The arm turns a servo's output into a push on a truck's steering link, and yields when a wheel is knocked. Zero is the output axis at the height of the link's ball; x along the arm, z up, mm.

Hub: post 6.4 across; cam ring 8.2 across with crests at z=0.5. Two notches at ±y have floors at z=−2.3, 6° either side of the middle, and helical flanks of 3.7 mm per radian.

Spring: 9.8 outside, 8.1 inside, lower end at z=1.15, pushing with 14.6 to 24.2 N. A cap above must stop the arm after 1.95 of lift; its stop face is at z=6.75, radii 3.1 to 3.75.

Ball stud: M2, shank 4.9 long, along x, shoulder at x=17. The link pushes sideways at x=19.8 with 6 N.

The housing reaches z=−2.9 within radius 4.45, z=−2.2 between radii 4.7 and 7, and z=−3.9 elsewhere. 30,000 needed yearly, for dusty use.

Two V teeth under the ring copy the notches' helices, so the arm sits without slack and rides up evenly. A sloping skirt beside each tooth braces it.

The plate is 1.6 mm thick. At the spare link hole, 7.9 mm out, it is 8.5 mm wide, and the link's 6 N bends it with only about 4 MPa. PA6 is ample and tough in a crash.

A collar 7.9 mm across rises to z=4.8. It guides the spring from inside, lengthens the bearing on the post and meets the cap after 1.95 mm. The spring's end sits in a cup 0.45 mm deep.

The tip is a barrel 5.4 mm across, with 1.7 mm of wall round the M2 thread. Its axis lies in the plate's underside, so the mould parts through the middle of the barrel, and one side core forms the stud's hole. That hole is then tapped 5.4 mm deep, 0.5 mm more than the shank.

The part in FreeCAD (millimetres):

```python
"""Saver arm. Its origin is on the output axis, level with the ball.

The constants ending in _Z are heights above the underside of the servo's case, where the ball is at ARM_Z; less ARM_Z, they are heights from the origin.
"""

import math
import FreeCAD as App
import Part
from FreeCAD import Vector

EDGE_R = 0.3
DRAFT = 0.5
LEAD_IN = 0.2
PLAY = 0.05
HUB_D = 8.2
POST_D = 6.4
POST_PLAY = 0.2
CAM_ROOT_Z, CAM_ROOT_ANGLE, CAM_GAP = 27.5, 6, 0.1  # a notch's floor, half its width there, and the room under the tooth
CAM_LEAD, CAM_CREST_Z = 3.7, 30.3  # helical flanks, mm a radian: 45 degrees at mid radius, from the floor to the crest
SKIRT_Z, SKIRT_X, SKIRT_D, SKIRT_PLAY = 27.8, 4.3, 9.0, 0.15  # the flat V that braces each tooth and hides the upper flank
ARM_Z, ARM_T, ARM_RING_D, ARM_TIP_X, ARM_TIP_W = 29.8, 1.6, 10.6, 15.4, 6.4
COLLAR_D, COLLAR_TOP_Z, CUP_D = 7.9, 34.6, 9.9
CUP_L = 0.45  # depth of the spring's seats in arm and cap
SPARE_X, SPARE_D, SPARE_H, SPARE_HOLE_D = 7.9, 3.8, 0.9, 2.0
BARREL_D, BARREL_X0, BARREL_X1 = 5.4, 10.5, 17.0
SPRING_D = 9.8
STUD_D = 2.0
STUD_PITCH = 0.4
STUD_TAP_L, STUD_HOLE_L = 5.4, 6.0  # the nylon closes in after tapping and locks the stud
SLOPE = math.tan(math.radians(DRAFT))


def polar(radius, angle, z=0):
    return Vector(radius * math.cos(math.radians(angle)), radius * math.sin(math.radians(angle)), z)


def drafted_pins(points, diameter, z_tip, z_root):
    """Round bosses or core pins, of this diameter at the tip, that widen toward the root."""
    root = diameter + 2 * SLOPE * abs(z_root - z_tip)
    low, high = (diameter, root) if z_tip < z_root else (root, diameter)
    return Part.makeCompound([Part.makeCone(low / 2, high / 2, abs(z_root - z_tip), Vector(x, y, min(z_tip, z_root))) for x, y in points])


def sector(z, inner, outer, middle, half_angle):
    """Part of a ring about the Z axis."""
    angles = (middle - half_angle, middle, middle + half_angle)
    a, b, c = [polar(outer, angle, z) for angle in angles]
    d, e, f = [polar(inner, angle, z) for angle in angles[::-1]]
    return Part.Wire([
        Part.Arc(a, b, c).toShape(),
        Part.LineSegment(c, d).toShape(),
        Part.Arc(d, e, f).toShape(),
        Part.LineSegment(f, a).toShape(),
    ])


def cam_teeth(z_tip, origin_z):
    """The saver's two V teeth, or their notches. Each flank is a helix, so it bears on its whole width at any turn."""
    heights = [z_tip + (CAM_CREST_Z + 2 * CAM_GAP - z_tip) * k / 6 for k in range(7)]
    teeth = []
    for middle in (-90, 90):
        sections = [sector(z - origin_z, POST_D / 2 - 0.3, ARM_RING_D / 2, middle, CAM_ROOT_ANGLE + math.degrees((z - CAM_ROOT_Z) / CAM_LEAD)) for z in heights]
        teeth.append(Part.makeLoft(sections, True, False))
    return teeth


root_z, pocket_z = CAM_ROOT_Z - ARM_Z, CAM_CREST_Z + CAM_GAP - ARM_Z
ring_r, bore_r = ARM_RING_D / 2, (POST_D + POST_PLAY) / 2
corner = Vector(ARM_TIP_X, ARM_TIP_W / 2, 0)
tangent = polar(ring_r, math.degrees(math.atan2(corner.y, corner.x) + math.acos(ring_r / corner.Length)))

flare = Part.makeCone(SKIRT_D / 2, ring_r - 0.3, -root_z, Vector(0, 0, root_z))
flare = flare.fuse(Part.makeCylinder(ring_r - 0.3, ARM_T / 2)).removeSplitter()

profile = [Vector(x, -ARM_RING_D, z) for x, z in [(0, SKIRT_Z - ARM_Z), (SKIRT_X, 0), (-SKIRT_X, 0)]]
skirts = Part.Face(Part.makePolygon(profile + profile[:1])).extrude(Vector(0, 2 * ARM_RING_D, 0))
skirts = skirts.common(flare)

teeth = [tooth.common(flare) for tooth in cam_teeth(CAM_ROOT_Z + CAM_GAP, ARM_Z)]

barrel = Part.makeCylinder(BARREL_D / 2, BARREL_X1 - BARREL_X0, Vector(BARREL_X0, 0, 0), Vector(1, 0, 0))
barrel = barrel.makeFillet(BARREL_D / 2 - 0.3, [e for e in barrel.Edges if e.CenterOfMass.x < BARREL_X0 + 0.01])
barrel = barrel.makeFillet(EDGE_R, [e for e in barrel.Edges if e.CenterOfMass.x > BARREL_X1 - 0.01])

# Plate
tangent_low, corner_low = Vector(tangent.x, -tangent.y, 0), Vector(corner.x, -corner.y, 0)
sides = Part.makePolygon([tangent_low, corner_low, corner, tangent])
ring = Part.Arc(tangent, Vector(-ring_r, 0, 0), tangent_low).toShape()
arm = Part.Face(Part.Wire(sides.Edges + [ring])).extrude(Vector(0, 0, ARM_T))
arm = arm.makeFillet(1.5, [e for e in arm.Edges if e.CenterOfMass.x > ARM_TIP_X - 0.01 and abs(e.CenterOfMass.z - ARM_T / 2) < 0.01])
arm = arm.makeFillet(LEAD_IN, [e for e in arm.Edges if e.CenterOfMass.z > ARM_T - 0.01])

# Boss for the spare hole, rounded at its foot and its top
arm = arm.fuse(Part.makeCylinder(SPARE_D / 2, SPARE_H, Vector(SPARE_X, 0, ARM_T))).removeSplitter()
arm = arm.makeFillet(EDGE_R, [e for e in arm.Edges if isinstance(e.Curve, Part.Circle) and len(e.Vertexes) == 1])

# Spring seat and collar
arm = arm.cut(Part.makeCone(SPRING_D / 2, CUP_D / 2 + PLAY, CUP_L, Vector(0, 0, ARM_T - CUP_L)))  # narrower under the round wire, for a stouter rim
arm = arm.fuse(drafted_pins([(0, 0)], COLLAR_D, COLLAR_TOP_Z - ARM_Z, ARM_T - CUP_L)).removeSplitter()
arm = arm.makeChamfer(LEAD_IN, [e for e in arm.Edges if e.CenterOfMass.z > COLLAR_TOP_Z - ARM_Z - 0.01])

arm = arm.fuse(skirts).removeSplitter()
arm = arm.cut(Part.makeCylinder(HUB_D / 2 + SKIRT_PLAY, pocket_z - root_z, Vector(0, 0, root_z)))  # room for the hub's crests
for tooth in teeth:
    arm = arm.fuse(tooth)
arm = arm.removeSplitter()
arm = arm.fuse(barrel).removeSplitter()
arm = arm.cut(drafted_pins([(0, 0)], 2 * bore_r - 2 * SLOPE * (COLLAR_TOP_Z - CAM_ROOT_Z), COLLAR_TOP_Z - ARM_Z, root_z))

# Countersunk spare hole
arm = arm.cut(Part.makeCylinder(SPARE_HOLE_D / 2, ARM_T + SPARE_H, Vector(SPARE_X, 0, 0)))
arm = arm.cut(Part.makeCone(SPARE_HOLE_D / 2, SPARE_HOLE_D / 2 + 0.35, 0.35, Vector(SPARE_X, 0, ARM_T + SPARE_H - 0.35)))

# Stud hole
for radius, depth in [(STUD_D / 2, STUD_TAP_L), ((STUD_D - STUD_PITCH) / 2, STUD_HOLE_L)]:
    arm = arm.cut(Part.makeCylinder(radius, depth, Vector(BARREL_X1, 0, 0), Vector(-1, 0, 0)))

result = arm.removeSplitter()
Part.show(result)
```
